The aluminium lid of a small tracked carrier has to sit on the steel tub's side rails, and this piece is what it sits on: one inside each side wall. From the wall's inner face, the rail's flat top runs from 9.5 to 25.5 mm inboard; outboard of that it curves away. Allow 1.5 mm of error sideways and 3 mm of play lengthwise. Lengthwise there are 664.5 mm between the inside of the lid's nose and the tub's back wall.

The lid and its 30 kg payload put 172 N on each side. A swaying target of 80 N m adds 201 N to one side, most of it over the 146 mm where the payload's channel meets the wall. Spray should not find a straight way in over the rail. We build 200 a year.

An angle does both jobs: its flat leg carries, and its upright leg joins the wall. It is 2 mm 5052-H32, the same alloy as the lid, so it can be welded in and coated with it. Laser cutting and one fold make it.

The flat leg is 19 mm wide. It covers 9.5 mm of the rail's flat, and still 8 mm with 1.5 mm of error. If the whole 373 N acted at the leg's edge, 17 mm from the upright, it would bring 6.3 N m. Over 146 mm of length that is 65 MPa, against a yield near 190.

The upright leg is 16 mm high, enough for a row of spot welds. The ledge is 661.5 mm long, which leaves the lid its 3 mm at the back wall. Running the full side, it also shuts the seam against spray.

The part in build123d (millimetres):

```python
"""Side ledge."""

from build123d import *

SHEET = 1.5
ALU, ALU_BEND = 2, 2
NOSE_Y = -398
TAIL_Y = 272
LEDGE_W, LEDGE_H = 19, 16
NOSE_PLAY = 3
BACK_Y = TAIL_Y - ALU


def offset_line(line, t):
    """The polyline moved t to its left, with mitred corners."""
    ways = [(Vector(b) - Vector(a)).normalized() for a, b in zip(line, line[1:])]
    lefts = [Vector(-w.Y, w.X) for w in (ways[0], *ways, ways[-1])]
    return [tuple(Vector(p) + (a + b) * (t / (1 + a.dot(b))))[:2] for p, a, b in zip(line, lefts, lefts[1:])]


def outline(points, radii=()):
    """A polygon; radii rounds the corners that it lists as (point, radius)."""
    area = sum(a[0] * b[1] - a[1] * b[0] for a, b in zip(points, [*points[1:], points[0]]))
    with BuildSketch() as sketch:
        Polygon(*(points if area > 0 else points[::-1]), align=None)
        for corner, radius in radii:
            fillet(sketch.vertices().sort_by_distance(corner)[0], radius)
    return sketch.sketch


def folded(line, t, r):
    """Section of a sheet that lies t to the left of a polyline (negative: to the right), bent at r inside."""
    other, radii = offset_line(line, t), []
    for a, b, c, twin in zip(line, line[1:], line[2:], other[1:]):
        hollow_side = (Vector(b) - Vector(a)).cross(Vector(c) - Vector(b)).Z * t > 0
        radii += [(b, r + abs(t) * hollow_side), (twin, r + abs(t) * (not hollow_side))]
    return outline(line + other[::-1], radii)


LEDGE_Y = (NOSE_Y + ALU, BACK_Y - SHEET - NOSE_PLAY)
length = LEDGE_Y[1] - LEDGE_Y[0]

with BuildPart() as angle:
    extrude(Plane.YZ * folded([(0, LEDGE_H), (0, 0), (LEDGE_W, 0)], ALU, ALU_BEND), amount=length / 2, both=True)

result = angle.part
```
